End stop for the shoulder and elbow of a machine-tending robot arm. If the control fails, a cast lug on the arm swings against its side.

- Seat: a 26 H7 bore, 16.5 mm deep, in a flat aluminium face. An M10 thread runs on at least 19 mm from the bore's floor.
- A polyurethane sleeve, 25.5 bore, 36 outside and 31 long, goes over it and meets the lug.
- Shoulder: 9.8 kN sideways, spread over everything more than 10 mm from the face.
- Elbow: 6.8 kN, spread over everything more than 27 mm from the face.
- The moving arm passes 39 mm from the face, and nothing may touch it.
- Coolant mist.
- The same part serves all three places on an arm: 4,500 a year.

The side load makes this a short cantilever, so the steel has to reach well into the casting. It is turned from C45 bar: a spigot 16 mm long fills the bore, a 36 mm collar 6 thick bears on the face, and a 26 mm shank 31 long carries the sleeve with 0.5 mm of grip. It ends 37 mm from the face, 2 short of the passing arm.

The shoulder load acts between 10 and 37 mm, on average at 23.5. That gives 9.8 × 23.5 = 230 N m at the face. With the 11 mm hole through it, the section there has 1,660 mm³, so it sees about 139 MPa, well inside what C45 yields at. The elbow's 6.8 kN acts further out, at 32 mm, and comes to 218 N m.

One M10 bolt through the middle holds it. A counterbore, 17 across and 12 deep, sinks the 10 mm head 2 below the end. Blackening is enough against mist.

The part in CadQuery (millimetres):

```python
"""J2 stop."""

import cadquery as cq

LEAD_IN = 0.5  # chamfer on seats, pilots and shaft ends
PLAY = 0.04


def pilot(seat_d):
    return seat_d - PLAY


STOP_D = 36
STOP_L = 37
STOP_CORE, STOP_SPIGOT, STOP_COLLAR = 26, 16, 6  # a steel pin, let into the casting and bolted down on its collar, carries the buffer

spigot = cq.Workplane("XY").circle(pilot(STOP_CORE) / 2).extrude(-STOP_SPIGOT).faces("<Z").edges().chamfer(LEAD_IN)
collar = cq.Workplane("XY").circle(STOP_D / 2).extrude(STOP_COLLAR).edges("%CIRCLE").chamfer(LEAD_IN)
core = cq.Workplane("XY").circle(STOP_CORE / 2).extrude(STOP_L).faces(">Z").edges().chamfer(LEAD_IN)

result = (
    collar.union(spigot)
    .union(core)
    .faces(">Z")
    .workplane(origin=(0, 0, STOP_L))
    .cboreHole(11, 17, 12)
    # both ends of the bolt hole, then the mouth of the counterbore
    .edges("%CIRCLE")
    .edges(cq.selectors.RadiusNthSelector(0))
    .chamfer(LEAD_IN)
    .faces(">Z")
    .edges(cq.selectors.RadiusNthSelector(0))
    .chamfer(LEAD_IN)
)
```
